A sample turntable is driven by a chain wheel far below it. Six of these parts join the two and pass on load and torque.

1. They stand on a circle of 138 mm radius. From the chain wheel's upper face to the table's underside is 190 mm, and all six must agree so that the table runs flat.
2. Both plates have 6.2 mm holes at these places, reached from below and from above.
3. Inside the circle a column of 108 mm radius moves up and down. Outside it, a gutter's lip begins at 165 mm radius.
4. The table and its glassware weigh 190 N. Stepping takes 3 N m; a jam in mid-step may put 19 N m on the table.
5. Indoor air, with some reagent vapour.

Number needed: 150 a year.

Per pillar the load is small: 190 / 6 = 32 N downward and, in a jam, 19 / (6 x 0.138) = 23 N sideways. What matters is equal length and square ends, so I turn them from 6061 aluminium bar and face both ends to 190 mm.

At 20 mm diameter a pillar held at both ends gives way by 23 x 190³ / (12 x 69,000 x 7,854) = 0.02 mm in a jam, and far less in a normal step. The diameter also leaves a 7 mm wide ring of seat round the thread, which keeps the table square. It spans radii of 128 to 148 mm, so it clears the moving column by 20 mm and the gutter by 17 mm.

Each end has an M6 thread 17 mm deep, nearly three diameters, because aluminium threads need the length. Both ends are alike, so a pillar can't be fitted upside down.

The model, in CadQuery:

```python
"""Pillar."""

import cadquery as cq

PITCH = {3: 0.5, 4: 0.7, 5: 0.8, 6: 1, 8: 1.25}
BENCH_Z = 640
DECK_Z = 885
PLINTH_H = 37
FLOOR_Z = BENCH_Z + PLINTH_H
CHASSIS_T = 8
CHASSIS_Z = FLOOR_Z + CHASSIS_T
SPROCKET_T = 5
SPROCKET_Z = CHASSIS_Z + 8
HUB_Z = SPROCKET_Z + SPROCKET_T
TRAY_T = 2
TABLE_Z = DECK_Z + TRAY_T + 1
PILLAR_D = 20


def tapped(body, face, d, depth):
    """Blind threads, with the core hole two pitches deeper."""
    pitch = PITCH[d]
    body = body.faces(face).workplane().hole(d, depth)
    return body.faces(face).workplane().hole(d - pitch, depth + 2 * pitch)


PILLAR_L = TABLE_Z - HUB_Z

part = cq.Workplane("XY").circle(PILLAR_D / 2).extrude(PILLAR_L)
part = tapped(part, "<Z", 6, 17)
part = tapped(part, ">Z", 6, 17)

result = part
```
